A sonar hangs under a boat on a vertical slide. Two cheeks, one each side, join the sonar's sole plate to the slide's lower end.

1. The sole is 16 mm aluminium plate, and the cheek is welded upright on it. Heights are from its top.
2. The slide is a 60 mm square tube that ends 10 mm above the sole. M8 bolts pass through it at 114 and 390 mm. A third at 68 mm holds a zinc anode 47 mm across against the cheek.
3. It must be possible to refit the slide one step of about 50 mm higher, for more reach into its guide.
4. Grounding puts 1 kN from ahead on the sonar, 146 mm below the datum.
5. It stays under water, often salt.

Yearly need: 12.

Load from ahead bends the cheek in its own plane, so a flat plate on edge is the right shape. I use 6 mm 5052, which welds well and stands salt water, cut by laser and painted after welding. A 40 mm circle round the hole at 68 mm is masked on the outer face, because the zinc protects the cheek only if it sits on bare metal. One step up, the anode moves to the hole at 114 mm: scrape the same circle bare there and paint the old one.

It is 46 mm wide. The moment is greatest at the lower bolt: 1 kN x (146 + 114) mm = 260 N m. Shared by two cheeks, with the 9 mm hole taken out, that makes 62 MPa. At the weld, where the metal is softer, it is only 35 MPa.

The bolts are 276 mm apart and the anode's is 46 mm lower, so a pitch of 46 mm fits all three. A row of nine holes at that pitch runs from 68 to 436 mm. One step up, the bolts sit at 160 and 436 mm, and the stress at the lower one rises to 73 MPa. The plate ends at 445 mm, just beyond the last hole. Its lower corners stay square for the weld.

CAD program (OpenSCAD, mm):

```openscad
// Foot cheek, drawn lying flat: y is the height above the sole's top. The row of holes sets how far the slide reaches up into its guide.

$fn = 96;

CLEAR_8 = 9;  // clearance hole
CHEEK_T = 6;
CHEEK_W = 46;
CHEEK_L = 445;
CHEEK_R = 4;
CHEEK_HOLES = [for (k = [1:9]) 22 + 46 * k];

eps = 0.01;

// Round holes through a plate of thickness t that lies on z = 0.
module holes(places, d, t) {
    for (p = places)
        translate([p[0], p[1], -eps])
            cylinder(d = d, h = t + 2 * eps);
}

// A flat plate on z = 0, with its two far corners rounded.
module plate(width, length, r, t) {
    w = width / 2;
    linear_extrude(t)
        hull() {
            translate([-w, 0])
                square([width, length - r]);
            for (x = [-w + r, w - r])
                translate([x, length - r])
                    circle(r);
        }
}

difference() {
    plate(CHEEK_W, CHEEK_L, CHEEK_R, CHEEK_T);
    holes([for (z = CHEEK_HOLES) [0, z]], CLEAR_8, CHEEK_T);
}
```
